- Holds one battery down in a vehicle that drops off steps and may roll over.
- Battery: 14.5 kg, 165 wide, 197 long, 170 high. Poles, 16 across, stand 5 mm proud at ±55 from its centre line, near one end.
- Datum: the hull's floor, under the battery's centre.
- The battery stands inside a steel frame, 6 mm high, with M5 threads on the centre line, 125 from the centre at each end.
- A foam pad, 40 × 180, goes between; it should be pressed from 12 to 8 mm.
- Upward load: 2 g, or 285 N.
- Acid traces and damp are possible.
- Fitted from above, through a hatch, 340 across and 267 along the battery.
- 20 a year.

This is a bridge over the battery, so a strip of 3 mm S235 with four bends does it: laser-cut, folded, zinc plated and powder coated. The zinc stands the damp but not the acid, which dissolves it. An epoxy powder coat, about 0.1 mm thick, therefore goes over the zinc and keeps the acid off. It is put on after folding, so that the bends don't crack it.

The top takes 285 N from the pad's 180 mm, on a span of 220 mm. That is at most 285 × (2 × 220 - 180) / 8 = 9.3 Nm on a section of 40 × 3 mm, or 154 MPa, against a yield of 235. The 40 mm width suits the pad and passes 27 mm clear of the poles.

The underside of the top is 172 mm above the feet. With the 6 mm frame that makes 178 above the floor: 170 of battery and 8 of pressed foam. Screwing down the feet therefore sets the squeeze. The coat doesn't change it: it lifts the feet by as much as it lowers the underside of the top.

The legs stand 10 mm off the battery's ends, so the strap drops over it easily. The feet have one 5.5 mm hole each, at ±125; the coat leaves 5.3 mm, enough for M5. Over its feet the coated strap is 264.2 mm long, so it passes the hatch with 2.8 mm to spare.

The part in CadQuery (millimetres):

```python
"""Battery strap. z = 0 is the underside of its feet, on top of the frame: 6 above the hull's floor."""

import cadquery as cq

CLEAR = {3: 3.4, 4: 4.5, 5: 5.5, 6: 6.6, 8: 9, 10: 11, 12: 12.5}
BATTERY = (165, 197, 170)
FRAME_T = 6
STRAP_T = 3
STRAP_FOOT = 125
BATTERY_PAD = (12, 8)

# A top-hat section over a room of that half width and height
half = BATTERY[1] / 2 + 10
height = BATTERY[2] + BATTERY_PAD[1] - FRAME_T
foot = STRAP_FOOT + 7
side, top = half + STRAP_T, height + STRAP_T

# drawn bare: an epoxy powder coat, 0.1 thick, goes over the zinc
strap = (
    cq.Workplane("YZ")
    .polyline([
        (-foot, 0), (-half, 0), (-half, height), (half, height), (half, 0), (foot, 0),
        (foot, STRAP_T), (side, STRAP_T), (side, top), (-side, top), (-side, STRAP_T), (-foot, STRAP_T),
    ])
    .close()
    .extrude(20, both=True)
)

# Bends: the inside radius is the sheet's thickness, the outside radius twice that
for y, z, radius in [
    (side, STRAP_T, STRAP_T),
    (half, 0, 2 * STRAP_T),
    (half, height, STRAP_T),
    (side, top, 2 * STRAP_T),
]:
    for hand in (-1, 1):
        strap = strap.edges(cq.selectors.NearestToPointSelector((0, hand * y, z))).fillet(radius)

holes = (
    cq.Workplane("XY")
    .pushPoints([(0, -STRAP_FOOT), (0, STRAP_FOOT)])
    .circle(CLEAR[5] / 2)
    .extrude(STRAP_T)
)

result = strap.cut(holes)
```
